Design half of a toy aircraft's high wing; both halves meet at x = 0. Datum: x outward, y aft from the leading edge.

- Total span at most 450 mm. It should look like a light aircraft's wing.
- Cabin wall: carries the wing from beneath at x = 26.5 to 29.5.
- Rib: its tab, 30 x 3, comes up at x = 26, y = 29.
- Strut: its tab, 5 along x and 3 along y, comes up at x = 68.5, y = 9.
- Under the middle a light display, 17 x 18 and centred at y = 31.5, lies 9.5 mm below the wing's top. It must be seen from above and aslant.
- A clear pane from y = 3 to 54 and a joining strip at y = 1.5 to 7.5 are glued underneath, across the middle.
- Loads: 20 N down at the tip, 50 N over the wall.
- Ten a year, for indoor play.

The tip load decides the material. With a 200 mm half span and a 60 mm chord, 20 N act 131.5 mm outside the strut. In 3 mm sheet, less the strut's slot, that gives 2,630 / 85 = 31 MPa. Birch plywood with its grain along the span bears about 66 MPa and stays light, and the laser cuts outline and slots together.

The chord is constant to about 90 mm, then tapers to 40 mm at the tip through an R200 blend. The profile is flat and has no top or bottom, so the same piece turned over makes the other half.

Each half holds half of a 31 x 40 mm opening. It leaves 7 mm beside the display, so the lights can be read from about 35° to the side. At the seam 11 mm of wood remain in front and 9 mm behind. That is little, and the strip and pane must carry the joint. The slots have 0.1 mm play a side.

The model, in build123d:

```python
"""Wing half."""

import math
from build123d import *

SHEET = 3
FIT = 0.1  # a side, round tabs and panes
SLOT = SHEET + 2 * FIT  # for sheet up to 3.2; glue fills the play round thinner sheet
HALF_SPAN = 200
CHORD = 60
TAPER_X, TAPER_R = 105, 200
TIP_FRONT, TIP_REAR, TIP_R = 5, 45, 3
WING_Z = 82  # underside
OPENING_W, OPENING_L, OPENING_Y, OPENING_R = 31, 40, 31, 3
RIB_Y, RIB_TAB = 29, 30
STRUT_Y = 9
STRUT_ANGLE = 45
STRUT_ROOT_Z = 43  # where its middle line meets the wall
STRUT_TAB = 5
HALF_W = 29.5
INNER = HALF_W - SHEET
REBATE = 1
STRUT_WING_X = HALF_W + (WING_Z - STRUT_ROOT_Z) / math.tan(math.radians(STRUT_ANGLE))
RIB_X = INNER + REBATE - SHEET / 2

with BuildPart() as wing:
    with BuildSketch() as plan:
        Polygon((0, 0), (TAPER_X, 0), (HALF_SPAN, TIP_FRONT), (HALF_SPAN, TIP_REAR), (TAPER_X, CHORD), (0, CHORD), align=None)
        fillet(plan.vertices().group_by(Axis.X)[1], TAPER_R)
        fillet(plan.vertices().group_by(Axis.X)[-1], TIP_R)
        with Locations((0, OPENING_Y)):
            RectangleRounded(OPENING_W, OPENING_L, OPENING_R, mode=Mode.SUBTRACT)
        with Locations((RIB_X, RIB_Y)):
            Rectangle(SLOT, RIB_TAB + 2 * FIT, mode=Mode.SUBTRACT)
        with Locations((STRUT_WING_X, STRUT_Y)):
            Rectangle(STRUT_TAB + 2 * FIT, SLOT, mode=Mode.SUBTRACT)
    extrude(amount=SHEET)

result = wing.part
```
